A machine needs a permanent plate for its ratings, with a text area of at least 70 × 40 mm. It goes on the painted, cylindrical side of a robot's base housing, 180 mm in diameter, on the side away from the arm's shoulder. There the plain surface runs from the housing's lower edge to 96 mm above it. The housing must not be drilled, since it holds greased gears and electronics. It turns close to people's sleeves and is wiped down with wet cloths, so nothing may stand out by more than 1 mm or lift at the corners. 300 plates are needed a year.

With drilling ruled out, the plate is bonded, and a bonded plate stays down only if it isn't sprung flat against a curve. So I cut it from thin 5052 sheet, which rolls easily and doesn't rust under wet cloths, and roll it to an inside radius of 90.05 mm. That is the housing's own radius plus 0.05 mm for the adhesive.

It is 0.46 mm thick, so with its bond it stands out by about half a millimetre, within the 1 mm allowed. Even at that height, square corners and sharp edges could catch a sleeve or cloth, start to peel, and scratch a hand. So the four corners are rounded to a 3 mm radius and the outer edges to 0.2 mm, which still leaves the text its 70 × 40 mm. It spans 50° of the housing, which is 79 mm of arc, and is 45 mm high, a little more than the text needs. Its middle sits 29 mm above the housing's lower edge, well inside the plain surface. The face is painted dark and left plain for the marking.

The model, in build123d:

```python
"""Rating plate, left blank. z is the housing's axis and points up; z = 0 is the plate's mid-height, 29 mm above the housing's lower edge.
The arc is drawn from +x round to 50 degrees. On the housing it is turned so that its middle faces away from the shoulder."""

from dataclasses import dataclass
from build123d import *

BOND = 0.1
CENTRING = 0.01  # H6/h6: a housing's bore lies this much over the gear's size, and the parts that it centres this much under


@dataclass(frozen=True)
class Drive:
    """One size of joint drive. z runs from the housing's output face toward the cap; the side port lies toward +x."""
    size: int  # of the strain wave gear
    ratio: int
    d: float  # housing and cap
    wall: float
    rim: float  # where the slanted rim crosses the axis
    slant: float
    top: float  # of the cap
    crown: float  # radius of the cap's edge
    gear_d: float
    gear_screws: tuple  # thread, length, count, circle
    gear_dowel: tuple  # diameter, length
    output_screws: tuple
    clamp_screws: tuple  # of the flexspline; they lie between the output screws
    clamp_dowel: tuple  # diameter, length, circle
    tight: tuple  # interference of wave generator, of brake hub
    radial_screws: tuple  # thread, length, count
    radial_dowel: tuple  # diameter, length
    spigot: tuple  # diameter, length, rim
    web: float  # front of the output flange's web
    seal: tuple  # bore, width
    roller: tuple  # bore, raceway, width
    spacer: tuple  # bore, length
    spline: tuple  # pitch diameter, width
    boss: tuple  # of the flexspline: diameter, thickness, thickness of its clamp ring
    hub: tuple  # of the wave generator: seal land, length on the shaft, width of the seal in it
    plate: float  # flanges of shield and motor case
    ledge: float  # the housing's tapped ring
    ball: tuple  # bearing number, bore, outside
    stator: tuple  # outside, bore, length
    case: tuple  # outside, rear wall
    shaft_bore: float
    tube: tuple  # outside, wall
    tube_ball: tuple  # bearing number, bore, outside
    brake: tuple  # outside, screw circle
    pillars: tuple  # circle, length
    lead_hole: tuple  # radius, diameter
    board_d: float
    plugs: tuple  # places and turns on the board: link through the shaft, link through the port, motor, brake, encoder, and on the largest a fused outlet
    bridge: tuple  # middle of the row of transistors, and their pitch
    posts: tuple  # places of the tie posts for the link through the shaft and the link through the port, and their height
    loop: float  # height of the motor leads' loop over the board

    gear_bore = property(lambda s: s.gear_d + CENTRING)
    roller_z = property(lambda s: s.seal[1] + 2)
    spacer_z = property(lambda s: s.roller_z + s.roller[2])
    clamp_z = property(lambda s: s.spacer_z + s.boss[1] + s.boss[2])
    spline_z = property(lambda s: s.spacer_z + s.spacer[1])
    shield_z = property(lambda s: s.spline_z + s.spline[1])
    case_z = property(lambda s: s.shield_z + s.plate)
    ledge_z = property(lambda s: s.case_z + s.plate)
    gear_screw_z = property(lambda s: s.ledge_z + s.ledge - 0.5 - s.gear_screws[1])  # under the heads
    gear_dowel_z = property(lambda s: (s.spacer_z + s.ledge_z - s.gear_dowel[1]) / 2)
    stator_end = property(lambda s: s.case_z + 1 + s.stator[2])
    brake_z = property(lambda s: s.stator_end + s.case[1])
    ball_z = property(lambda s: (s.shield_z - BALL_LIP, s.brake_z + BRAKE_PILOT - BALL_LIP - WAVE_SPRING - BALL_WIDTH))
    nose_z = property(lambda s: s.ball_z[0] - s.hub[1])
    shaft_seal_z = property(lambda s: s.ball_z[0] - SNAP_GROOVE - 0.7 - SHAFT_SEAL)
    brake_hub_z = property(lambda s: s.brake_z + BRAKE_PILOT + 0.5)
    shaft_end = property(lambda s: s.brake_hub_z + BRAKE_HUB)
    code_z = property(lambda s: s.brake_z + BRAKE_LENGTH + 1)  # the code rings' tracks
    reader_z = property(lambda s: s.code_z + READER_GAP)
    mount_d = property(lambda s: s.case[0] + 4)
    slot_floor = property(lambda s: s.brake[0] / 2 - 3)  # of the mount's two ways for the leads
    mount_z = property(lambda s: s.reader_z + READER + MOUNT_PLATE)
    tube_ball_z = property(lambda s: s.reader_z + READER + 1)
    board_z = property(lambda s: s.mount_z + BOARD_SPACER)
    cap_rings = property(lambda s: (s.pillars[0] - 10, s.pillars[0] / 2))
    boss_z = property(lambda s: s.board_z + BOARD + s.pillars[1])


BIG = Drive(size=45, ratio=120, d=180, wall=7, rim=148, slant=30, top=207, crown=20, gear_d=155,
            gear_screws=(8, 90, 16, 138), gear_dowel=(8, 80), output_screws=(10, 30, 12, 84, 7.5), clamp_screws=(12, 25, 8, 54, 0), clamp_dowel=(6, 14, 62), tight=(0.05, 0.07),
            radial_screws=(8, 20, 16), radial_dowel=(8, 20), spigot=(158, 26, 13), web=-5,
            seal=(145, 6), roller=(36, 112, 20), spacer=(124, 38), spline=(115, 19), boss=(72, 4.5, 6), hub=(37, 16, 4), plate=4, ledge=17,
            ball=(6807, 35, 47), stator=(115, 72, 46), case=(121, 6), shaft_bore=27, tube=(25.4, 1.5), tube_ball=(6705, 25, 32),
            brake=(96, 84), pillars=(110, 30), lead_hole=(52.5, 10), board_d=146,
            plugs=((-46, 27, 90), (46, 27, 90), (0, -51, 0), (-21, 41, 0), (-4, 62, 180), (52, -20, 90)), bridge=(0, -34, 6), posts=((-21, 12), (68, -10), 23), loop=22)
BALL_WIDTH = 7
BALL_LIP = 1.5
WAVE_SPRING = 1
SNAP_GROOVE = 1.3
SHAFT_SEAL = 4
BRAKE_LENGTH = 14
BRAKE_HUB = 4.5
BRAKE_PILOT = 3.5
READER_GAP = 1
READER = 2
BOARD = 1.6
BOARD_SPACER = 2.5
MOUNT_PLATE = 3
BAND = 0.46
RATING_PLATE = (50, 45)
CORNER = 3  # radius; a square corner would catch a cloth and peel
EDGE_BREAK = 0.2  # radius on the outer edges, which hands and sleeves pass

arc, high = RATING_PLATE
with BuildPart() as plate:
    with BuildSketch(Plane.XZ):
        with Locations(((BIG.d + BOND + BAND) / 2, 0)):
            Rectangle(BAND, high)
    revolve(axis=Axis.Z, revolution_arc=arc)
    fillet(plate.edges().sort_by(SortBy.LENGTH)[:4], CORNER)  # the four short edges through the sheet
    fillet(plate.faces().sort_by(SortBy.AREA)[-1].edges(), EDGE_BREAK)  # round the outer face

result = plate.part
```
